A driven wheel turns on this fixed spindle, which also closes off the motor behind it. Distances run outward from its seat on the motor housing.

- Housing: 70 mm recess, 3 deep; six M6 screws on a 46 mm circle from 30°; 5 mm dowel at radius 25, 180°.
- Rotor: bearing 15 × 28 × 7 at 0; shaft seal 14 × 24 × 7 from 7.5; 14 mm nose ends at 17.
- An 8 mm drive shaft runs on through.
- Hub seal, 70 × 85 × 8, from 4.5.
- Wheel bearing, 60 × 85 × 13, from 13 to 26.
- At 26, an outer bearing carrier: three M6 on a 39 mm circle from 60°.
- Three 10 mm gear pins at radius 22.5 from 0°, 2.5 kN each at peak.
- A 16 mm thrust shim lies at 23.
- Wheel: 4.9 kN upward at 37; in turns, 2.5 kN outward, 90 below.
- 600 a year.

One diameter, 69.92 mm, serves as pilot in the housing and as track for the hub seal. The track has to be hard, so the spindle is turned from 42CrMo4, induction hardened there, and ground with the 60 h6 bearing seat. The seal goes on over the track's outer end, where a bevel climbs 2 mm in 1, about 63°. Left sharp, the edge at its top could cut the seal's lips, so it is rounded to 1 mm and polished. The track ends at 11.4, still beyond the main lip at about 10.3.

The wheel's load, 37 mm out, tilts the joint with 181 N m, and the side force adds 221. Hinging on the pilot's edge, that pulls about 3 kN in the worst M6 screw.

The gear pins slide into holes of 10.02 mm, 9.5 mm deep. Pressed in, they would swell the bearing seat around them. The housing's screws are turned 30° from the pins, which leaves 4.4 mm of metal between holes whose drilled ends overlap in depth.

Inside, bearing and seal seats step down to an 18 mm room for the rotor's nose. A 4.5 mm web closes it, with a 10 mm hole for the drive shaft. The thrust shim lies in a recess of 16.5 mm on the far side.

CAD program (FreeCAD, mm):

```python
"""Spindle. The output pins slide into it, so that they leave the bearing's seat round."""

import math
import FreeCAD as App
import Part
from FreeCAD import Vector

PITCH = {2.5: 0.45, 3: 0.5, 4: 0.7, 5: 0.8, 6: 1.0, 8: 1.25}  # ISO metric coarse
TAP_DRILL = {2.5: 2.05, 3: 2.5, 4: 3.3, 5: 4.2, 6: 5.0, 8: 6.8}
LEAD_IN = 0.5
REAM_STOCK = 0.2
SLIP = 0.08  # off the shaft of a pilot
DOWEL_PLAY, DOWEL_TIGHT = 0.02, 0.03  # reamed over where a pin slides in, under where it is pressed
SPINDLE_S, SPINDLE_D = 111, 70
SPINDLE_PCD = 46
SPINDLE_THREAD = 14
SPINDLE_DOWEL_R = 25
DRIVE_DOWEL = 5
DRIVE_DOWEL_L = 16
SMALL_BEARING = (15, 28, 7)
MOTOR_SEAL, MOTOR_SEAL_S = (14, 24, 7), 118.5
NOSE_ROOM_D, NOSE_ROOM_S, WEB_HOLE, THRUST_D, THRUST_S = 18, 129.5, 10, 16.5, 134  # in the spindle
WHEEL_BEARING, WHEEL_BEARING_S = (60, 85, 13), (124, 151)  # 7912, one each side of the tread's middle
SPINDLE_END_S = WHEEL_BEARING_S[0] + WHEEL_BEARING[2]
INNER_SHOULDER_D = 66
TRACK_R = 1  # polished: the hub seal's lips slide on over this edge
CHEEK_PCD = 39
CHEEK_THREAD = 10
MODULE = 1  # output stage
SUN_TEETH = 18
PLANET_TEETH = 27
ORBIT = MODULE * (SUN_TEETH + PLANET_TEETH) / 2
PLANET_PIN = 10
OUTPUT_PIN_IN = 9.5


def polar(r, angle):
    return r * math.cos(math.radians(angle)), r * math.sin(math.radians(angle))


def circle_of(d, n, start=0):
    return [polar(d / 2, start + k * 360 / n) for k in range(n)]


SPINDLE_SCREWS = circle_of(SPINDLE_PCD, 6, 30)
SPINDLE_DOWEL = (-SPINDLE_DOWEL_R, 0)
PLANET_SPOTS = circle_of(2 * ORBIT, 3)
CHEEK_SCREWS = circle_of(CHEEK_PCD, 3, 60)


def section(*corners):
    """Half section of a round piece from (diameter, z) corners. A third number chamfers the corner, or rounds it if negative."""
    points = [Vector(d / 2, 0, z) for d, z, *_ in corners]
    pieces = []  # (start, end, edge) of each corner
    for i, (_, _, *edge) in enumerate(corners):
        p = points[i]
        if not edge:
            pieces.append((p, p, None))
            continue
        before = (points[i - 1] - p).normalize()
        after = (points[(i + 1) % len(points)] - p).normalize()
        if edge[0] > 0:
            start, end = p + before * edge[0], p + after * edge[0]
            pieces.append((start, end, Part.LineSegment(start, end).toShape()))
        else:
            r, half = -edge[0], before.getAngle(after) / 2
            start, end = p + before * (r / math.tan(half)), p + after * (r / math.tan(half))
            middle = p + (before + after).normalize() * (r / math.sin(half) - r)
            pieces.append((start, end, Part.Arc(start, middle, end).toShape()))
    edges = []
    for i, (start, _, edge) in enumerate(pieces):
        edges.append(Part.LineSegment(pieces[i - 1][1], start).toShape())
        if edge:
            edges.append(edge)
    return Part.Face(Part.Wire(edges))


def on(z, spots, up=True):
    """Places on a face at the height z that looks up or down."""
    turn = App.Rotation(Vector(1, 0, 0), 0 if up else 180)
    return [App.Placement(Vector(x, y, z), turn) for x, y in spots]


def bore_hole(*steps):
    """A hole down from a face, in (diameter, depth) steps; it ends in the drill's cone."""
    rim, top = [Vector(0, 0, 0)], 0
    for d, depth in steps:
        rim += [Vector(d / 2, 0, -top), Vector(d / 2, 0, -depth)]
        top = depth
    rim += [Vector(0, 0, -top - 0.3 * steps[-1][0]), rim[0]]
    return Part.Face(Part.makePolygon(rim)).revolve(Vector(0, 0, 0), Vector(0, 0, 1), 360)


def drilled_depth(d, thread):
    """Full-diameter depth of the hole under a blind thread."""
    return thread + 2 * PITCH[d]


def tapped_hole(d, thread):
    return bore_hole((d, thread), (TAP_DRILL[d], drilled_depth(d, thread)))


def dowel_hole(d, depth, pressed=False):
    return bore_hole((d - DOWEL_TIGHT if pressed else d + DOWEL_PLAY, depth), (d - REAM_STOCK, depth + 1))


def z(s):
    return s - SPINDLE_S


seat, pilot, end, shoulder = WHEEL_BEARING[0], SPINDLE_D - SLIP, z(SPINDLE_END_S), z(WHEEL_BEARING_S[0])
bore, wide, seal = SMALL_BEARING[1] + DOWEL_PLAY, SMALL_BEARING[2], z(MOTOR_SEAL_S + MOTOR_SEAL[2])
profile = section((bore, 0, LEAD_IN), (pilot, 0, LEAD_IN), (pilot, shoulder - 1, -TRACK_R), (INNER_SHOULDER_D, shoulder), (seat, shoulder),
                  (seat, end, LEAD_IN), (THRUST_D, end), (THRUST_D, z(THRUST_S)), (WEB_HOLE, z(THRUST_S)), (WEB_HOLE, z(NOSE_ROOM_S)),
                  (NOSE_ROOM_D, z(NOSE_ROOM_S)), (NOSE_ROOM_D, seal), (MOTOR_SEAL[1], seal), (MOTOR_SEAL[1], wide, 0.3), (bore, wide))
spindle = profile.revolve(Vector(0, 0, 0), Vector(0, 0, 1), 360)

holes = []
for hole, places in (
    (tapped_hole(6, SPINDLE_THREAD), on(0, SPINDLE_SCREWS, up=False)),
    (dowel_hole(DRIVE_DOWEL, DRIVE_DOWEL_L / 2, pressed=True), on(0, [SPINDLE_DOWEL], up=False)),
    (dowel_hole(PLANET_PIN, OUTPUT_PIN_IN), on(end, PLANET_SPOTS)),
    (tapped_hole(6, CHEEK_THREAD), on(end, CHEEK_SCREWS)),
):
    holes += [hole.transformed(place.toMatrix()) for place in places]

result = spindle.cut(holes)
Part.show(result)
```
